Design the operator's-side plate of a small discharge conveyor. Zero is the nose roller's axis; x runs with the packs, z up, y outward from the belt's middle.

- Rollers and their washers end at y = 101. At the inlet, a machine frame begins at y = 125.
- Nose axle: M6 screw at zero.
- End axle: 12 mm, at x = 559, adjustable from −10 to +5 by an M5 screw from the end.
- Drum bearing 15 × 32 × 9 at (191.5, −80.5).
- 12 mm rods at (92, 6.5), (515, 6.5), (144, −34.5) and (239, −34.5).
- Belt bed resting at z = 15.9, M4 screws at x = 52, 307 and 477.
- Transfer plate: M4 at (19.9, −9.3).
- A tray lies at z = −117.

If the belt jams, the drive's 21.2 N m on the 28 mm drum radius pull 760 N, half per plate. Dry food room. 300 a year.

This plate ties every roller of the belt together, so their positions matter more than strength. The outline is cut from 10 mm aluminium. The drum's seat and the rods' holes are then made in one holding, so that drum and rollers stay parallel and the belt runs straight.

Two features set the 10 mm. The bearing's seat is 8.5 mm deep and leaves a 1.5 mm lip behind it. The tension screw's 5.5 mm hole runs inside the plate and keeps 2.25 mm of metal on each side. A jam's 380 N on the seat is only 380/(32 × 8.5) = 1.4 MPa.

Along the belt the plate is a strip 32 mm high, whose top edge carries the bed. Near x = 191.5 it reaches down to z = −108.5 round the drum, 8.5 mm above the tray.

The end axle lies in a slot with 15 mm of travel. Aluminium doesn't rust and is quick to bore.

The part in FreeCAD (millimetres):

```python
"""Belt plate front.

Drawn in the machine's coordinates: the nose roller's axis lies at x = 893, z = 780.5.
y = 0 is the belt's middle and outward is -y, so the plate lies from y = -101 to -111.
"""

import math
import FreeCAD as App
import Part
from FreeCAD import Vector

SIDES = (-1, 1)  # operator's side, rear
HEAD_X = 818
BELT_DRIVE = (1084.5, 700)
COARSE = {3: 0.5, 4: 0.7, 5: 0.8, 6: 1, 8: 1.25, 10: 1.5, 12: 1.75, 16: 2, 20: 2.5}  # ISO 261
TAP_DRILL = {3: 2.5, 4: 3.3, 5: 4.2, 6: 5, 8: 6.8, 10: 8.5, 12: 10.2, 16: 14, 20: 17.5}  # ISO 2306
CLEAR = {3: 3.4, 4: 4.5, 5: 5.5, 6: 6.6, 8: 9, 10: 11}  # ISO 273 medium
PRESS = 0.012  # the interference of a bearing's outer ring in its seat
BEARINGS = {6001: (12, 28, 8), 6002: (15, 32, 9), 6004: (20, 42, 12), 6205: (25, 52, 15)}  # ISO 15
BEARING_SEATS = {number: outside - PRESS for number, (_, outside, _) in BEARINGS.items()}  # M7
RIGHT = Vector(1, 0, 0)
REAR = Vector(0, 1, 0)
UP = Vector(0, 0, 1)
ALONG = {"X": RIGHT, "Y": REAR, "Z": UP}


def point(axis, at, place):
    u, v = place
    return {"X": Vector(at, u, v), "Y": Vector(u, at, v), "Z": Vector(u, v, at)}[axis]


def polar(radius, angle, centre=(0, 0)):
    return centre[0] + radius * math.cos(math.radians(angle)), centre[1] + radius * math.sin(math.radians(angle))


def grid(us, vs):
    return [(u, v) for u in us for v in vs]


def outline(y, corners):
    """A face at y through corners (x, z) or (x, z, radius)."""
    spots, stops = [Vector(c[0], y, c[1]) for c in corners], []
    for k, (here, corner) in enumerate(zip(spots, corners)):
        radius = corner[2] if len(corner) > 2 else 0
        if not radius:
            stops.append((here,))
            continue
        back = (spots[k - 1] - here).normalize()
        on = (spots[(k + 1) % len(spots)] - here).normalize()
        half = back.getAngle(on) / 2
        reach = radius / math.tan(half)
        middle = (back + on).normalize() * (radius / math.sin(half) - radius)
        stops.append((here + back * reach, here + middle, here + on * reach))
    edges = []
    for before, stop in zip(stops[-1:] + stops, stops):
        if (stop[0] - before[-1]).Length > 1e-6:
            edges.append(Part.LineSegment(before[-1], stop[0]).toShape())
        if len(stop) > 1:
            edges.append(Part.Arc(*stop).toShape())
    return Part.Face(Part.Wire(edges))


def drill(axis, start, end, diameter, places):
    direction = ALONG[axis] * math.copysign(1, end - start)
    return [Part.makeCylinder(diameter / 2, abs(end - start), point(axis, start, p), direction) for p in places]


def tap(axis, start, end, diameter, places):
    """A blind thread from the face at start, its core drilled three pitches deeper."""
    core_end = end + math.copysign(3 * COARSE[diameter], end - start)
    return drill(axis, start, end, diameter, places) + drill(axis, start, core_end, TAP_DRILL[diameter], places)


def countersunk(axis, start, end, diameter, mouth, places):
    """A hole that opens at 90 degrees to mouth, in the face at start."""
    direction = ALONG[axis] * math.copysign(1, end - start)
    cones = [Part.makeCone(mouth / 2, diameter / 2, (mouth - diameter) / 2, point(axis, start, p), direction) for p in places]
    return drill(axis, start, end, diameter, places) + cones


def bearing_seat(axis, start, end, number, places):
    """The bore for an outer ring, with a lead-in at start."""
    return countersunk(axis, start, end, BEARING_SEATS[number], BEARING_SEATS[number] + 1, places)


def slot(start, end, width, first, last):
    """A level slot along Y with round ends, from centre to centre."""
    r = width / 2
    (x1, z), (x2, _) = first, last
    a, b = Vector(x1, start, z - r), Vector(x2, start, z - r)
    c, d = Vector(x2, start, z + r), Vector(x1, start, z + r)
    wire = Part.Wire([
        Part.LineSegment(a, b).toShape(),
        Part.Arc(b, Vector(x2 + r, start, z), c).toShape(),
        Part.LineSegment(c, d).toShape(),
        Part.Arc(d, Vector(x1 - r, start, z), a).toShape(),
    ])
    return [Part.Face(wire).extrude(REAR * (end - start))]


AXLE = 12
HANGER_RODS = [(985, 787), (1408, 787)]
SNUBS = [(1037, 746), (1132, 746)]
BELT = 1.5
BELT_TOP = 800
BELT_PLATE_Y = (101, 111)
IDLER = 36
BELT_ENDS = [(x, BELT_TOP - BELT - IDLER / 2) for x in (HEAD_X + 75, 1452)]
BELT_BED_Z = (BELT_TOP - BELT - 2.1, BELT_TOP - BELT - 0.1)
BELT_PLATE_END = BELT_ENDS[1][0] + 19
BELT_SEAT_Y = BELT_PLATE_Y[1] - 1.5
TRANSFER_SLOPE, TRANSFER_SCREW = 25, 22
BELT_BED_SCREWS = grid((945, 1200, 1370), [s * sum(BELT_PLATE_Y) / 2 for s in SIDES])
BELT_PASSAGE = 28
ROD_HOLE = AXLE + 0.2
s = -1

(left, _), (right, height), top, x = *BELT_ENDS, BELT_BED_Z[0], BELT_DRIVE[0]
inner, outer = (s * y for y in BELT_PLATE_Y)
plate = outline(inner, [(left - 14, top, 6), (left - 14, 764, 6), (x - 100, 764, 20), (x - 26, 672, 12), (x + 26, 672, 12), (x + 100, 764, 20), (BELT_PLATE_END, 764, 8), (BELT_PLATE_END, top, 8)]).extrude(REAR * (outer - inner))

cuts = drill("Y", inner, outer, ROD_HOLE, HANGER_RODS + SNUBS)
cuts += drill("Y", inner, outer, CLEAR[6], BELT_ENDS[:1])
cuts += drill("Y", inner, outer, 4, [polar(TRANSFER_SCREW, -TRANSFER_SLOPE, BELT_ENDS[0])])
cuts += slot(inner, outer, 12.3, (right - 10, height), (right + 5, height))  # take-up
cuts += drill("X", right, BELT_PLATE_END, CLEAR[5], [((inner + outer) / 2, height)])
cuts += drill("Y", inner, outer, BELT_PASSAGE, [BELT_DRIVE])
cuts += bearing_seat("Y", inner, s * BELT_SEAT_Y, 6002, [BELT_DRIVE])
cuts += tap("Z", top, top - 10, 4, BELT_BED_SCREWS)
for tool in cuts:
    plate = plate.cut(tool)

result = plate.removeSplitter()
Part.show(result)
```
